Design the last gear of a ball launcher's feed drive. It sits on the upright feed shaft and turns it once for each ball. Heights are from the table.

- Driving pinion: acetal, 12 teeth, module 0.8, profile shift +0.3, z 160 to 168, 24 mm from the shaft's axis. The ratio is 4:1.
- Shaft: steel, 6 mm, with a flat 2 mm from its axis between z 142.2 and 166.
- Torque 0.48 N·m running, 0.58 N·m in a jam, at up to 80 rpm, in both directions.
- A second gear on the same shaft has a hub that ends at z 154; the two must keep their distance.
- A fixed plate, z 156 to 158.5, has a 19 mm hole round the shaft.
- During assembly the gear must be set to a known angle: the plate has a 3.1 mm hole, 13 mm from the axis, and the shaft's flat must then face straight away from it.

Yearly need: 4,000. Dry running, indoors.

A 4:1 ratio to 12 teeth makes 48 teeth. The profile shift is -0.3, opposite to the pinion's, so the axes stay at the standard 24 mm. In a jam the teeth carry 0.58 / 0.0192 = 30 N over a width of 6 mm.

The pinion is acetal, so I mould this gear in PA6 for a dry pair of unlike plastics. One half of the mould holds both the tooth cavity and the bore's core pin, which keeps teeth and bore concentric.

Torque passes through a D-shaped bore, 0.08 mm under the shaft's size, along 8 mm. An 11 mm hub runs down through the plate's hole to z 154, where it meets the other gear's hub and spaces the two without a separate sleeve. Its lower 4 mm is opened to 6.4 mm, so the press is short.

A dish leaves a 2.5 mm web between hub and rim. A 3.1 mm hole, 13 mm out, takes the setting pin together with the plate's.

The model, in CadQuery:

```python
"""Feed gear, drawn round the shaft's axis, with z from the table. A pin through its setting hole and the plate's sets the shaft's angle."""

import math
import cadquery as cq

DRAFT = 1.0
WALL = 2.5
SETTING_HOLE = 3.1  # for the 3 mm pins that hold a piece in its place during assembly
PRESS = 0.08
SHAFT_D = 6
FLAT = 2
MODULE = 0.8
WHEEL = 48
SHIFT = 0.3
FEED_GEAR_Z = (160, 166)
HUBS_MEET = 154
FEED_TIMING_R = 13


def polar(r, angle):
    return r * math.cos(math.radians(angle)), r * math.sin(math.radians(angle))


def level(z):
    return cq.Workplane("XY", origin=(0, 0, z))


def dee(plane, d, flat):
    """A circle with a flat toward +x."""
    y = math.sqrt((d / 2) ** 2 - flat**2)
    return plane.moveTo(flat, y).threePointArc((-d / 2, 0), (flat, -y)).close()


def teeth(plane, count, module=MODULE, shift=0):
    """An involute gear of 20 degrees, a tooth on +x, thinned by 0.08 modules for backlash."""
    pressure, pitch = math.radians(20), module * count / 2
    base, tip, root = pitch * math.cos(pressure), pitch + module * (1 + shift), pitch - module * (1.25 - shift)
    involute = lambda a: math.tan(a) - a
    half = lambda r: math.degrees((math.pi / 2 + 2 * shift * math.tan(pressure) - 0.08) / count + involute(pressure) - involute(math.acos(base / max(r, base))))
    foot = max(base, root)
    middle = (foot + tip) / 2
    flank = lambda r, side, turn=0: polar(r, turn + side * half(r))
    outline = plane.moveTo(*flank(root, 1, -360 / count))
    for k in range(count):
        turn = k * 360 / count
        outline = outline.lineTo(*flank(root, -1, turn))
        if root < base:
            outline = outline.lineTo(*flank(foot, -1, turn))
        outline = (
            outline.threePointArc(flank(middle, -1, turn), flank(tip, -1, turn))
            .lineTo(*flank(tip, 1, turn))
            .threePointArc(flank(middle, 1, turn), flank(foot, 1, turn))
        )
        if root < base:
            outline = outline.lineTo(*flank(root, 1, turn))
    return outline.close()


low, top = FEED_GEAR_Z
dish = level(low + WALL).circle(32 / 2).circle(11 / 2).extrude(top - low - WALL)
setting_hole = level(low).center(-FEED_TIMING_R, 0).circle(SETTING_HOLE / 2).extrude(top - low)
hub = cq.Workplane("YX", origin=(0, 0, low)).circle(11 / 2).extrude(low - HUBS_MEET, taper=DRAFT)
shaft_bore = dee(level(low - 2), SHAFT_D - PRESS, FLAT - PRESS / 2).extrude(top - low + 2)
clearance = level(HUBS_MEET).circle((SHAFT_D + 0.4) / 2).extrude(low - 2 - HUBS_MEET, taper=DRAFT)

result = (
    teeth(level(low), WHEEL, shift=-SHIFT)
    .extrude(top - low)
    .cut(dish)
    .cut(setting_hole)
    .union(hub)
    .cut(shaft_bore)
    .cut(clearance)
)
```
